Inside a motor's hollow brass rotor we need a nut that drives a non-rotating screw.

The rotor sleeve is 29 mm long with a 9 mm bore. Outside it is 15 mm in diameter, with one flat 6.8 mm from the axis, and iron cores cover its middle 14 mm. The sleeve may be grooved inside and cross-drilled to suit the nut, but nothing may stand out under the cores. The nut belongs at mid-length.

The polished stainless screw has a right-handed Acme thread: 6.35 mm outside, 5.4 mm root, 1.27 mm lead, 29°, grooves 0.5 mm wide at the root. It is greased, and it is spun in from the front after the motor is built.

Expect 340 N of thrust in both directions, 0.2 N m, and 120 °C in the rotor. Friction should be about 0.12, and the nut must neither creep loose nor seize when hot. We make 2,000 rotors a year.

A pressed-in plastic nut would loosen at 120 °C, so I mould it inside the sleeve and let the sleeve hold it. The material is PBT with glass, in a bearing grade with PTFE; acetal would be too soft at that heat.

It is 14 mm long, about ten full turns after the lead-ins, so 340 N gives some 5 MPa on the flanks. An 11 mm rib, 2.5 mm long, stands at each end. As the plastic cools, it draws the ribs tight against the brass between them. One rib takes the thrust each way: 340 / 31 mm² = 11 MPa.

Two 3 mm lugs in a cross hole take the torque. Their ends are 6.2 mm from the axis, sunk below the flat, and the plastic enters there.

The thread is formed on a core that is screwed out. Its bore is 5.6 mm and its root 6.5 mm, with 0.09 mm of axial play so that the hot nut doesn't bind. Both ends are countersunk to lead the screw in.

The part in CadQuery (millimetres):

```python
"""Drive nut."""

import math
import cadquery as cq

EDGE = 0.2
SHEET = 0.5
STATOR_SHEETS = 34
STACK_L = STATOR_SHEETS * SHEET
FRONT_CAP_L = 7.5
BEARING_INSET = 1.5  # from the motor's face to the front bearing
SLEEVE_L = STACK_L + 2 * (FRONT_CAP_L - BEARING_INSET)
SLEEVE_BORE = 9
NUT_L = 14  # amid the sleeve
NUT_RIB_D, NUT_RIB_L = 11, 2.5  # one at each end: as it cools, the nut draws them tight against the land between their grooves
LUG_D, LUG_L = 3, 12.4  # their ends lie sunk in the sleeve, and so does the gate
LEAD = 1.27
THREAD_ANGLE = 29
NUT_BORE, NUT_ROOT_D, NUT_ROOT_W = 5.6, 6.5, 0.58  # 0.09 of backlash, of which the nut's growth takes 0.07 at 120 C; the thread is greased
SCREW_L = 35
SCREW_CHAMFER = 0.6
TIP_L, TIP_IN = 10, 6  # the screw's M4 end, and how far it goes into the part that it moves
# From here to STEM_L: sizes of the parts ahead of the motor. They set where the screw stands, and only the thread's phase needs them
FLANGE_T = 7
BODY_L = 24.5
COVER_T = 1.5
STROKE = 3
RAMP = 40
OVERRUN = 0.3
RAMP_RATIO = math.tan(math.radians(RAMP))
TRAVEL = STROKE / RAMP_RATIO + OVERRUN
WEDGE_H = 7.7
STEM_L = 10
SLEEVE_Z = -BEARING_INSET - SLEEVE_L
FACE_Z = FLANGE_T + BODY_L
WEDGE_Z = FACE_Z - COVER_T - TRAVEL - WEDGE_H
SCREW_Z = WEDGE_Z - STEM_L + TIP_IN - TIP_L - SCREW_L
NUT_Z = SLEEVE_Z + SLEEVE_L / 2
NUT_PHASE = (SCREW_Z - NUT_Z + LEAD / 2) % LEAD  # the nut's groove lies over the screw's ridge


def tan(degrees):
    return math.tan(math.radians(degrees))


def section(points):
    """Half a section, as (radius, height), to revolve about Z."""
    return cq.Workplane("XZ").polyline(points).close()


def thread_turn(root_d, root_w, open_d):
    """One turn of a right-handed Acme groove; its middle crosses +X at z = 0."""
    open_w = root_w + abs(open_d - root_d) * tan(THREAD_ANGLE / 2)
    path = cq.Wire.makeHelix(LEAD, LEAD, root_d / 2)
    return section([(root_d / 2, -root_w / 2), (open_d / 2, -open_w / 2), (open_d / 2, open_w / 2), (root_d / 2, root_w / 2)]).sweep(
        path, isFrenet=True)


def nut_blank():
    """The drive nut as it fills the sleeve: two ribs take the thrust, and two lugs the torque."""
    lugs = cq.Workplane("YZ").workplane(offset=-LUG_L / 2).circle(LUG_D / 2).extrude(LUG_L)
    return (
        cq.Workplane("XY")
        .cylinder(NUT_L, SLEEVE_BORE / 2)
        .pushPoints([(0, 0, side * (NUT_L - NUT_RIB_L) / 2) for side in (-1, 1)])
        .cylinder(NUT_RIB_L, NUT_RIB_D / 2)
        .union(lugs)
    )


def nut_lead_in(side):
    """The countersink at the front (1) or rear (-1) end of the nut's thread."""
    bore, end = NUT_BORE / 2, NUT_L / 2
    return section([(0, side * end), (bore + SCREW_CHAMFER, side * end), (bore - EDGE, side * (end - SCREW_CHAMFER - EDGE)),
                    (0, side * (end - SCREW_CHAMFER - EDGE))]).revolve(360, (0, 0, 0), (0, 1, 0))


groove, turns = thread_turn(NUT_ROOT_D, NUT_ROOT_W, NUT_BORE - EDGE), math.ceil(NUT_L / 2 / LEAD)
nut = nut_blank().faces(">Z").workplane(origin=(0, 0, 0)).hole(NUT_BORE)
nut = nut.cut(nut_lead_in(1)).cut(nut_lead_in(-1))
for k in range(-turns - 2, turns):
    nut = nut.cut(groove.translate((0, 0, NUT_PHASE + k * LEAD)))

result = nut
```
